Inside a hardness stand's arm, this finger turns with a lever's shaft and moves a lifter 17 mm, from 8.5 mm above the shaft's axis to 8.5 mm below. It fits an 8.95 mm square on the shaft, whose flats lie along and across the finger, in a pocket 10 mm wide with an aluminium roof 13 mm above the axis, which must stop the upward swing; the lifter's steel notch is 8.3 mm high and its back wall stands 22.2 mm from the shaft's axis. A careless hand can put 14.3 N m into the shaft at either stop. The pocket is greased and closed at the sides, and 1,000 fingers are needed each year.

With the tip's centre 19.5 mm from the shaft, ±25.8° gives the 17 mm. The tip is Ø8 mm, so it rolls and slides in the notch with 0.3 mm of play, and its end is cut back to 21.8 mm to clear the notch's wall.

At the lower stop 14.3 N m becomes 810 N at the tip. The neck, 4.6 × 9.2 mm, then sees about 110 MPa, easy for C45. The line contact reaches about 900 MPa, so the tip is induction hardened. At the upper stop a flat on the heel lies against the roof, and spreads 2.6 kN over about 28 mm² of aluminium; a bare corner would dig in.

The profile is one thickness, 9.2 mm, milled from flat bar. The square hole is broached to 9 mm after a 9.2 mm pilot, with 5.4 mm of hub above and below.

The model, in build123d:

```python
"""Finger."""

from math import asin, degrees, sqrt
from build123d import *

LIFT = 17
FINGER_T, FINGER_R, FINGER_END, FINGER_TIP_D, FINGER_NECK = 9.2, 19.5, 21.8, 8, 4.6
FINGER_HUB, FINGER_FILLET = 10, 3
SQUARE, SQUARE_R, SQUARE_PILOT = 9, 0.5, 9.2  # the finger is broached, and slips onto a square on the shaft
ROOF = 13
WAIST_Y = FINGER_NECK / 2 + FINGER_FILLET
WAIST_X = FINGER_R - sqrt((FINGER_TIP_D / 2 + FINGER_FILLET) ** 2 - WAIST_Y ** 2)
HEEL_X = WAIST_X - FINGER_FILLET
FINGER_UP = degrees(asin(LIFT / 2 / FINGER_R))

with BuildPart() as finger:
    with BuildSketch():
        with Locations((-FINGER_R, 0)):
            Circle(FINGER_TIP_D / 2)
        Circle(FINGER_END, mode=Mode.INTERSECT)
        Polygon((0, WAIST_Y), (-WAIST_X, WAIST_Y), (-FINGER_R, 0), (-WAIST_X, -WAIST_Y), (0, -WAIST_Y), align=None)
        with Locations((-WAIST_X, WAIST_Y), (-WAIST_X, -WAIST_Y)):
            Circle(FINGER_FILLET, mode=Mode.SUBTRACT)
        with Locations((FINGER_HUB, 0)):
            RectangleRounded(HEEL_X + FINGER_HUB, 2 * FINGER_HUB, FINGER_FILLET, align=(Align.MAX, Align.CENTER))
        Rectangle(HEEL_X, FINGER_HUB, align=(Align.MAX, Align.MIN))
    extrude(amount=FINGER_T / 2, both=True)
    split(bisect_by=Plane.XZ.rotated((0, 0, FINGER_UP)).offset(-ROOF))  # this flat on the heel stops the lever's return against the pocket's roof
    Hole(SQUARE_PILOT / 2)
    with BuildSketch():
        RectangleRounded(SQUARE, SQUARE, SQUARE_R)
    extrude(amount=FINGER_T, both=True, mode=Mode.SUBTRACT)

result = finger.part
```
